Wanted: the hinge shaft of a prosthetic knee, 1,000 a year. All distances are from its middle.

- A head 41.8 mm wide with a 12 mm bore sits on the middle and must not turn or slide on the shaft. An M5 set screw reaches the shaft there, square to it.
- On each side a lip seal runs from 22 to 25 mm, and a full-complement needle bearing without an inner ring, for a 12 mm shaft, from 25 to 35 mm. Its needles lie between 26.2 and 34 mm.
- The damper loads the head with 7.2 kN, shared by the two bearings, while the knee swings through 112 degrees at every sitting and about 65 at every step.
- One end carries a brass magnet cup, 7.94 mm across and 3.5 mm long, flush with the end. A sensor's face stands at 35 mm.
- Sea water and sand may reach it.

The needles run straight on this shaft, so its surface must be a bearing race: 100Cr6, turned with grinding stock, hardened to 60 HRC and ground. Thin chrome slows rust, but sea water gets through its pores, so the lip seals and the bearings' grease must keep the races dry.

The shaft's diameter is 12 h5: 11.992 to 12 mm, measured over the chrome, and drawn in the middle, at 11.996 mm. A looser shaft of 11.97 mm would be 0.022 mm under the least that these bearings allow, and the knee would have that much more play.

Each bearing's 3.6 kN acts 9.2 mm outside the head. On a 12 mm shaft that is 195 MPa, so no larger size is needed.

The shaft is 69 mm long. It covers the needles with their full diameter and leaves 0.5 mm to the sensor. A flat 5.1 mm long at mid-length takes the 5 mm set screw, which stops rotation and places the shaft endwise within 0.1 mm. One end has an 8 mm pocket, 3.5 mm deep, for the magnet cup. It leaves a wall of 2 mm under the outermost part of the needles.

The part in FreeCAD (millimetres):

```python
"""Knee axle."""

import FreeCAD as App
import Part
from FreeCAD import Vector


def barrel(d, z0, z1, edge=0.3):
    """A plain round with both ends chamfered."""
    body = Part.makeCylinder(d / 2, z1 - z0, Vector(0, 0, z0))
    return body.makeChamfer(edge, [e for e in body.Edges if isinstance(e.Curve, Part.Circle)])


AXLE_D = 12
AXLE_L = 69
AXLE_FLAT = 5.4
AXLE_FLAT_L = 5.1
CUP_D, CUP_L = 8, 3.5  # brass keeps the axle's steel from shorting the magnet
AXLE_OUTSIDE = barrel(AXLE_D - 0.004, -AXLE_L / 2, AXLE_L / 2, 0.5)  # the middle of 12 h5, over the chrome: the needles run on it

cup = Part.makeCylinder(CUP_D / 2, CUP_L, Vector(0, 0, AXLE_L / 2 - CUP_L))
# the set screw sits in this flat, and so places the axle endwise too
flat = Part.makeBox(2, AXLE_D, AXLE_FLAT_L, Vector(AXLE_FLAT, -AXLE_D / 2, -AXLE_FLAT_L / 2))
axle = AXLE_OUTSIDE.cut(cup).cut(flat)

result = axle
Part.show(result)
```
